Five speed controllers are stuck to a flat aluminium plate with thermal tape. If the tape lets go, this part must still keep them in place. Each controller is 35 mm long, 18 wide, 7 high and weighs 17 g. They lie side by side at 28 mm pitch, the middle one on the centreline. The plate is 136 mm wide and 4 mm thick, and has two M4 threads at 42 mm either side of the centreline, level with the middle of the controllers' length. Leads leave both ends of each controller, and one rises from its top 3 mm from the rear end. Allow for a knock of ten times gravity upward or sideways; lengthwise the leads hold them. The parts get warm and the air is dry. We build one a year.

One bar across all five needs only the two threads that the plate offers. It lies against live electronics, so it should insulate: printed PA12.

The bar is 136 mm long, like the plate, and 14 mm wide, so it covers only the middle of each controller and stays clear of the leads. Five notches, 18.4 mm wide and 8 mm deep, fit over the controllers with 0.2 mm each side. Notches only as deep as the controllers are high would leave no room for the tape: on tape 0.25 mm thick, the feet would hang 0.25 mm above the plate and the screws would press on the controllers. At 8 mm, such tape leaves 0.75 mm free above each controller. The feet between the notches stand on the plate, so the screws clamp plastic to metal and can't crush a controller. The bar's job is to catch, not to press; the tape makes the thermal contact.

A knock puts 0.017 × 9.81 × 10 = 1.7 N on each controller, which the 4 mm of nylon above the notches carries easily: the three controllers between the screws bend the bar with about 60 N mm, which is 1.6 MPa. The 4.5 mm screw holes run through two of the feet, which are 9.6 mm wide. The bar is 12 mm high in all, so an M4 × 16 screw fills the plate's 4 mm of thread.

CAD program (FreeCAD, mm):

```python
"""Controller clamp."""

import FreeCAD as App
import Part
from FreeCAD import Vector

CLEAR = {3: 3.4, 4: 4.5, 5: 5.5, 6: 6.6, 10: 10.2, 16: 16.2}  # clearance holes
SIDES = (-1, 1)  # of the centreline
SPREADER_W = 136
ESC = (35, 18, 7)
ESC_PITCH = 28
CLAMP_W = 14
CLAMP_BAR = 5
CLAMP_ROOM = 1  # of that, left free over the controllers for their thermal tape
ESC_Y = [(k - 2) * ESC_PITCH for k in range(5)]
CLAMP_Y = [s * 1.5 * ESC_PITCH for s in SIDES]

clamp = Part.makeBox(CLAMP_W, SPREADER_W, ESC[2] + CLAMP_BAR,
                     Vector(-CLAMP_W / 2, -SPREADER_W / 2, 0))
clamp = clamp.makeFillet(2, [e for e in clamp.Edges if e.BoundBox.ZLength > 1])

slot_w = ESC[1] + 0.4
cuts = [Part.makeBox(CLAMP_W, slot_w, ESC[2] + CLAMP_ROOM,
                     Vector(-CLAMP_W / 2, y - slot_w / 2, 0)) for y in ESC_Y]
cuts += [Part.makeCylinder(CLEAR[4] / 2, ESC[2] + CLAMP_BAR, Vector(0, y, 0))
         for y in CLAMP_Y]
clamp = clamp.cut(cuts).removeSplitter()

result = clamp
Part.show(result)
```
